- Bearing in which a microscope's round stage turns, and by which it is centred on the optical axis. Heights count from the stage's seat on its bracket.
- Stage: a brass cone under it, 42.5 mm in radius at 6.5 mm below the seat and narrowing upwards by 15 degrees a side. The disc above it rests on the seat.
- Bracket: bore of 94 mm round the cone.
- Two hand screws, at 30 and 150 degrees, and a spring plunger at 270 degrees push inwards, 3.75 mm below the seat. Each has a ball end of 1.5 mm radius and presses with 18 N.
- The stage must shift 1 mm any way, turn smoothly without play and not lift. This part must not turn with it.
- Greased, indoors. 300 a year.

Side pressure has to do two things here: place the stage and hold it down. The ring therefore has a 15 degree slope inside and out. On the outer slope each ball pushes down with 18 x tan 15° = 4.8 N, or 14.5 N from all three, leaving friction aside. The inner slope passes this to the cone, takes up its play and draws the disc onto its seat.

The ring is 46 mm in radius at most, which leaves 1 mm to the bracket's bore for centring. Its wall is 3.5 mm, measured level. It stops 0.4 mm below the disc and 0.2 mm above the cone's foot, so that it touches the stage on the cone alone and can settle as that wears.

A groove 0.5 mm deep takes the plunger's ball and keeps the ring from turning. It follows the slope over the full height, so the ring can still settle.

Steel is turned to shape and blackened. It resists denting under the ball ends and runs well against the brass cone.

The model, in OpenSCAD:

```openscad
// Centring ring. The stage cone turns in it. Centring screws and plunger press it down on the cone, and the plunger keeps it from turning.

$fn = 360;

BRACKET_T = 7.5;
BOSS_H = 6.5;
BOSS_SLOPE = 15;
STAGE_CONE_R = 42.5;
CENTRING_R = 46;
PLUNGER_GROOVE = 0.5;
CENTRING_Z = -BRACKET_T / 2;
TIP_R = 1.5;
TIP_AT = CENTRING_R - (BOSS_H + CENTRING_Z) * tan(BOSS_SLOPE) + TIP_R / cos(BOSS_SLOPE);

// Corners on a cone under the stage that has radius r at its foot.
function flank(r, levels) = [for (z = levels) [r - (BOSS_H + z) * tan(BOSS_SLOPE), z]];

bottom = 0.2 - BOSS_H;
top = -0.4;

module ring() {
    difference() {
        rotate_extrude()
            polygon(concat(
                flank(CENTRING_R, [bottom, top]),
                flank(STAGE_CONE_R, [top, bottom])
            ));
        translate([0, PLUNGER_GROOVE - TIP_AT, CENTRING_Z])
            rotate([-BOSS_SLOPE, 0, 0])
                cylinder(r = TIP_R, h = 2 * BOSS_H, center = true);
    }
}

ring();
```
